- Turns a scrubbing disc that hangs under a gearmotor, and lets cleaners pull the disc off by hand.
- Datum: the shoulder on the motor's shaft, facing down.
- Shaft: 19 mm, 34 mm long below the shoulder, with a 6 × 6 × 25 key centred 17 mm down and an M8 thread in its end. Washer for that thread: 23 mm across, 4 thick.
- Disc: steel plate 110 mm across and 3 mm thick, its top 40 mm below the datum; centre hole 40.4 mm, three 8.4 mm holes on an 80 mm circle. In the plastic under the plate the centre hole runs on at 40.4 mm, and behind each small hole lies one of 10 mm, 8 mm deep.
- The disc weighs 1.4 kg dry.
- Torque: 16 N m steady, 40 N m peak, at 230 rpm.
- Constant spray of water and detergent.
- 600 a year.

Quick release and torque are kept apart: three magnets hold the disc up, and three pins turn it. At 40 N m each pin pushes with 40 / 0.04 / 3 = 333 N.

- Round shape, 600 a year, spray: turned from 6061-T6.
- The flange is 110 mm across, like the steel plate, and 14 mm thick. The pins, 8 × 20 mm dowels, press into reamed holes right through it and stand out 6 mm. The magnets, 20 × 5 mm, sit flush in pockets 5 mm deep.
- A 40 mm boss below the flange centres the disc.
- The neck is 42 mm across and leaves 8.7 mm of metal outside the broached keyway. At the peak the key bears with 40,000 / 9.5 / (19 × 2.5) = 89 MPa.
- The bore is 35 mm long, 1 mm more than the shaft, so the end bolt clamps the hub against the shoulder. Washer and bolt head lie in a 28 mm recess.

CAD program (build123d, mm):

```python
"""Brush hub. z points up along the shaft, and the shaft's shoulder, the datum, lies at z = 80."""

import functools
import math
from build123d import *

BRUSH_SHAFT = 19
BRUSH_HUB_Z = (30, 40, 54, 80)
MAGNET_R = 40
MAGNET_SEAT, DRIVE_PIN_HOLE = (20.1, 5), 7.98


def polar(radius, angle):
    return radius * math.cos(math.radians(angle)), radius * math.sin(math.radians(angle))


def ring_of(radius, count, start=0):
    return [Pos(*polar(radius, start + 360 * k / count)) for k in range(count)]


def span(middle, length):
    return middle - length / 2, middle + length / 2


def outline(points, radius=0):
    """A polygon of (x, y) or (x, y, corner radius)."""
    with BuildSketch(mode=Mode.PRIVATE) as sketch:
        corners = [p[:2] for p in points]
        turning = sum(a[0] * b[1] - a[1] * b[0] for a, b in zip(corners, corners[1:] + corners[:1]))
        Polygon(*(corners if turning > 0 else corners[::-1]), align=None)
        for p in points:
            if r := p[2] if len(p) > 2 else radius:
                fillet(sketch.vertices().sort_by_distance((p[0], p[1], 0))[0], r)
    return sketch.sketch


def oblong(xs, ys, radius=0):
    """The corners of a rectangle from two spans."""
    return [(xs[0], ys[0], radius), (xs[1], ys[0], radius), (xs[1], ys[1], radius), (xs[0], ys[1], radius)]


def block(xs, ys, zs, radius=0, mode=Mode.ADD):
    extrude(Plane.XY.offset(zs[0]) * outline(oblong(xs, ys, radius)), zs[1] - zs[0], mode=mode)


def rod(d, low, high, places=(Pos(),), mode=Mode.ADD):
    """A cylinder along the z axis of each place."""
    with Locations(*(place * Pos(0, 0, (low + high) / 2) for place in places)):
        Cylinder(d / 2, high - low, mode=mode)


def holes(places, d, depth):
    """Holes that enter at each place, against its z axis."""
    rod(d, -depth, 0.5, places, Mode.SUBTRACT)


def turned(profile, mode=Mode.ADD):
    """Revolves (r, z) points about z."""
    revolve(Plane.XZ * outline(profile), Axis.Z, mode=mode)


def flipped(places, by=0):
    """The same places seen from behind, moved along their axes."""
    return [place * Pos(0, 0, by) * Rot(180, 0, 0) for place in places]


def keyway(width, reach, low, high):
    block((0, reach), span(0, width), (low, high), mode=Mode.SUBTRACT)


MAGNETS, DRIVE_PINS = flipped(ring_of(MAGNET_R, 3, 60), BRUSH_HUB_Z[1]), flipped(ring_of(MAGNET_R, 3), BRUSH_HUB_Z[1])
BRUSH_HUB_SEAT, BRUSH_KEYWAY = 45, (6, BRUSH_SHAFT / 2 + 2.8)
BRUSH_HUB_PROFILE = [(14, BRUSH_HUB_Z[0]), (18, BRUSH_HUB_Z[0]), (20, BRUSH_HUB_Z[0] + 2), (20, BRUSH_HUB_Z[1]), (54, BRUSH_HUB_Z[1]), (55, BRUSH_HUB_Z[1] + 1), (55, BRUSH_HUB_Z[2] - 1), (54, BRUSH_HUB_Z[2]),
                     (21, BRUSH_HUB_Z[2]), (21, BRUSH_HUB_Z[3] - 1), (20, BRUSH_HUB_Z[3]), (BRUSH_SHAFT / 2 + 0.8, BRUSH_HUB_Z[3]), (BRUSH_SHAFT / 2, BRUSH_HUB_Z[3] - 0.8), (BRUSH_SHAFT / 2, BRUSH_HUB_SEAT), (14, BRUSH_HUB_SEAT)]


@functools.cache
def make_brush_hub():
    with BuildPart() as hub:
        turned(BRUSH_HUB_PROFILE)
        keyway(*BRUSH_KEYWAY, BRUSH_HUB_SEAT, BRUSH_HUB_Z[3])
        holes(MAGNETS, *MAGNET_SEAT)
        holes(DRIVE_PINS, DRIVE_PIN_HOLE, BRUSH_HUB_Z[2] - BRUSH_HUB_Z[1])
    return hub.part


result = make_brush_hub()
```
